A moxa stick burns in an upright steel tube and stands on a mesh at its lower end. This part holds the mesh there.

- Tube: stainless, 30 mm outside and 28 mm inside. Datum: its lower end.
- Mesh: a disc 29.8 mm across and 0.6 mm thick, with a solid rim that reaches in to 27 mm.
- Air holes of 3 mm go through the tube's wall, centred 7 mm above the datum. They must stay open.
- A bracket lies 3 mm below the datum. Air must also enter between it and this part, through a gap of at least 1 mm.
- Ash must fall straight through.
- The ember reaches about 500 °C, this part about 250 °C. It carries the stick and a small weight on top of it, about 30 g, and is never taken off.
- 200 a year.

At 250 °C, next to an ember, the cap needs the same stainless steel as the tube. That also lets it be welded on for good. It is a plain ring, turned from both ends and passivated.

The upper side is a socket of 30.1 mm that slips over the tube for 4 mm. The air holes begin 5.5 mm up, so 1.5 mm of bare tube stays below them. The outside is 33 mm, which leaves a wall of 1.45 mm.

The socket's floor lies 0.6 mm below the tube's end, exactly the mesh's thickness, so the rim is trapped between tube and cap. Under it a lip 0.9 mm thick reaches in to 27 mm. It covers the mesh's solid rim and no more, so it gives ash no ledge to lie on.

The cap ends 1.5 mm below the tube, and the same 1.5 mm remains above the bracket for air.

The model, in build123d:

```python
"""Mesh cap."""

import math
from types import SimpleNamespace as Sizes
from build123d import *

CHAMBER_D = 30
MESH_T = 0.6
MESH_CAP = Sizes(d=33, socket=4, lip=1.5, bore=27)


def broken(points):
    """A profile of (diameter, z) or (diameter, z, chamfer), with its chamfers worked in."""
    out = []
    for k, (d, z, *edge) in enumerate(points):
        for other in (points[k - 1], points[(k + 1) % len(points)]) if edge else ():
            far = math.hypot((other[0] - d) / 2, other[1] - z)
            out.append((d + (other[0] - d) * edge[0] / far, z + (other[1] - z) * edge[0] / far))
        if not edge:
            out.append((d, z))
    return out


def half_section(points):
    """The face in the XZ plane that a profile of (diameter, z) encloses."""
    return Face(Wire.make_polygon([(d / 2, 0, z) for d, z in broken(points)]))


def round_body(points):
    return Solid.revolve(half_section(points), 360, Axis.Z)


def hole_shapes(holes):
    shapes = []
    for h in holes:
        wide = h.tap or h.ream or h.d
        mouth = [(wide, 0)]
        if h.countersink:
            mouth = [(h.countersink, 0), (wide, (h.countersink - wide) / 2)]
        if h.counterbore:
            mouth = [(h.counterbore[0], 0), h.counterbore, (wide, h.counterbore[1])]
        step = [(wide, h.tap_depth), (h.d, h.tap_depth)] if wide != h.d else []
        points = [(0, -0.5), (mouth[0][0], -0.5), *mouth[not h.countersink:], *step, (h.d, h.depth), (0, h.depth + 0.3 * h.d)]
        shapes.append(Plane(h.at, z_dir=h.along) * round_body(points))
    return shapes


def mesh_cap_profile():
    """z = 0 on the tube's lower end."""
    s, socket = MESH_CAP, CHAMBER_D + 0.1
    return [(socket, s.socket, 0.3), (s.d, s.socket, 0.2), (s.d, -s.lip, 0.3), (s.bore, -s.lip, 0.2), (s.bore, -MESH_T), (socket, -MESH_T)]


points = mesh_cap_profile()
holes = ()

section_face, drills = half_section(points), hole_shapes(holes)
with BuildPart() as piece:
    revolve(section_face, Axis.Z)
    if drills:
        add(drills, mode=Mode.SUBTRACT)

result = piece.part
```
